Between two equal gears in a robot's wrist we need an intermediate gear that turns freely on a fixed pin. Both neighbours have 60 teeth of module 1, 8 mm wide, and their axes lie 60 mm to either side of the pin, in one line.

The pin takes a ball bearing of 10 × 22 × 6 mm. Its inner ring sits against a shoulder 13 mm across and is held by a screw from outside. Measured from the inner side of the neighbours' teeth, the bearing occupies 1 to 7 mm. Nothing but the bearing guides the gear.

It transmits 3.8 N m at worst, in both directions, at about 3000 rpm in grease. Two go in each robot, so 400 are needed a year.

With 60 mm to each neighbour, this gear also gets 60 teeth of module 1, and it is 8 mm wide to match them.

An idler is pushed the same way by both neighbours: 2 × 3.8 / 0.03 = 253 N on its bearing, which is light for that size. Its teeth are loaded on both flanks in every turn, which is one more reason for case-hardened 16MnCr5.

The bearing's outer ring is pressed into a seat 21.99 mm across and 7 mm deep. A lip 1 mm thick at the inner end, open to 19 mm, locates the ring and clears the pin's shoulder. The bearing lies in the middle of the teeth, so tooth load hardly tips the gear.

No keyway or hub is needed. The gear is turned, hobbed and hardened, and then only the bearing seat is ground, because that seat alone sets how true the teeth run.

The model, in build123d:

```python
"""Idler gear. z runs outward along the pin; the inner side of the teeth lies at z = 60."""

import math
from typing import NamedTuple
from build123d import *

LEAD = 0.5
RING_SEAT = 0.01
UP = (0, 0, 1)


def polar(r, angle, z=0):
    return r * math.cos(math.radians(angle)), r * math.sin(math.radians(angle)), z


def cut_holes(*groups):
    """Cuts the holes from the piece that is being built."""
    for h in (g for g in groups if g.points):
        r, out = h.d / 2, 1 if h.through else 0
        rim = [(h.seat[0] / 2, 0), (h.seat[0] / 2, -h.seat[1]), (r, -h.seat[1])] if h.seat[0] else [(r, 0)]
        if h.kind == "bore":
            rim = [(r + LEAD, 0), (r, -LEAD)]
        core = r - (h.pitch / 2 if h.kind == "tap" else 0.1)
        floor = [(r, -h.depth - out)] + ([(core, -h.depth), (core, -h.drilled)] if h.drilled > h.depth else [])
        outline = [(0, 0), *rim, *floor, (0, floor[-1][1] - 0.3 * h.d * (h.kind == "drill" and not h.through))]
        tool = Solid.revolve(Face(Wire.make_polygon([(x, 0, z) for x, z in outline])), 360, Axis.Z)
        add([tool.moved(Plane(p, z_dir=-Vector(h.way)).location) for p in h.points], mode=Mode.SUBTRACT, clean=False)


def trace(points):
    """A closed outline (x, y, edge) as steps (start, end, arc radius, arc middle). edge: a chamfer, or a radius if negative."""
    ends = []
    for before, here, after in zip(points[-1:] + points[:-1], points, points[1:] + points[:1]):
        p, edge = Vector(*here[:2]), here[2] if len(here) > 2 else 0
        a, b = (Vector(*before[:2]) - p).normalized(), (Vector(*after[:2]) - p).normalized()
        half = math.radians(a.get_angle(b)) / 2
        leg = edge if edge >= 0 else -edge / math.tan(half)
        middle = p + (a + b).normalized() * edge * (1 - 1 / math.sin(half)) if edge < 0 else None
        ends.append((p + a * leg, p + b * leg, max(-edge, 0), middle))
    steps = [s for here, after in zip(ends, ends[1:] + ends[:1]) for s in (here, (here[1], after[0], 0, None))]
    return [s for s in steps if (s[1] - s[0]).length > 1e-6]


def outline(points, plane=Plane.XY):
    edges = [Edge.make_three_point_arc(a, middle, b) if r else Edge.make_line(a, b) for a, b, r, middle in trace(points)]
    return plane * Face(Wire(edges))


def half(profile):
    """The half section of a turned piece, from corners (diameter, z, edge)."""
    return outline([(d / 2, *rest) for d, *rest in profile], Plane.XZ)


class Gear(NamedTuple):
    module: float
    teeth: int
    z0: float = 0
    z1: float = 0

    @property
    def tip(self):
        return self.module * (self.teeth + 2)


BACKLASH, PRESSURE_ANGLE = 0.06, 20  # backlash in modules


def half_tooth(r, module, teeth):
    """The angle from the middle of an involute tooth to its flank, at radius r."""
    involute = lambda a: math.tan(a) - a
    base = module * teeth / 2 * math.cos(math.radians(PRESSURE_ANGLE))
    return (math.pi / 2 - BACKLASH) / teeth + involute(math.radians(PRESSURE_ANGLE)) - involute(math.acos(min(base / r, 1)))


def tooth_gaps(gear):
    """The sketch that the hob takes from the blank; a tooth stands on +x."""
    m, z = gear.module, gear.teeth
    root, tip, step = m * (z / 2 - 1.25), gear.tip / 2 + 0.1, 360 / z
    foot = max(root, m * z / 2 * math.cos(math.radians(PRESSURE_ANGLE)))
    at = lambda r, k, side: Vector(*polar(r, k * step + side * math.degrees(half_tooth(r, m, z)), gear.z0))
    edges = []
    for k in range(z):
        for side in (-1, 1):
            edges.append(Edge.make_three_point_arc(*(at(r, k, side) for r in (foot, (2 * foot + tip) / 3, tip))))
            edges += [Edge.make_line(at(root, k, side), at(foot, k, side))] if foot > root else []
        edges += [Edge.make_line(at(tip, k, -1), at(tip, k, 1)), Edge.make_line(at(root, k, 1), at(root, k + 1, -1))]
    return Face(Wire.make_circle(tip + 1, Plane.XY.offset(gear.z0)), [Wire(edges)])


def keyway(width, to, z0, z1):
    """A keyway on +y of a bore."""
    with Locations((0, to / 2, (z0 + z1) / 2)):
        Box(width, to, abs(z1 - z0), mode=Mode.SUBTRACT)


SHAFT_BEARING, ROD_BEARING, CROSS_BEARING, IDLER_BEARING, TILT_BEARING = (20, 32, 7), (8, 14, 4), (10, 19, 5), (10, 22, 6), (50, 65, 7)  # 6804, MF148, 6800, 6900, 6810
SHAFT_SEAT, ROD_SEAT, CROSS_SEAT, IDLER_SEAT, TILT_BEARING_SEAT = (b[1] - RING_SEAT for b in (SHAFT_BEARING, ROD_BEARING, CROSS_BEARING, IDLER_BEARING, TILT_BEARING))
TRAIN = Gear(1, 60, 60, 68)  # this gear and both its neighbours
IDLER_Z = TRAIN.z0 + 1
IDLER_BLANK = [(19, TRAIN.z0), (TRAIN.tip, TRAIN.z0, LEAD), (TRAIN.tip, TRAIN.z1, LEAD), (IDLER_SEAT, TRAIN.z1, LEAD), (IDLER_SEAT, IDLER_Z), (19, IDLER_Z)]


def geared(blank, gear, key, *holes):
    with BuildPart() as p:
        revolve(half(blank), Axis.Z)
        extrude(tooth_gaps(gear), gear.z1 - gear.z0, UP, mode=Mode.SUBTRACT)
        if key:
            keyway(key.width, key.way, min(c[1] for c in blank), max(c[1] for c in blank))
        cut_holes(*holes)
    return p.part


result = geared(IDLER_BLANK, TRAIN, None)
```
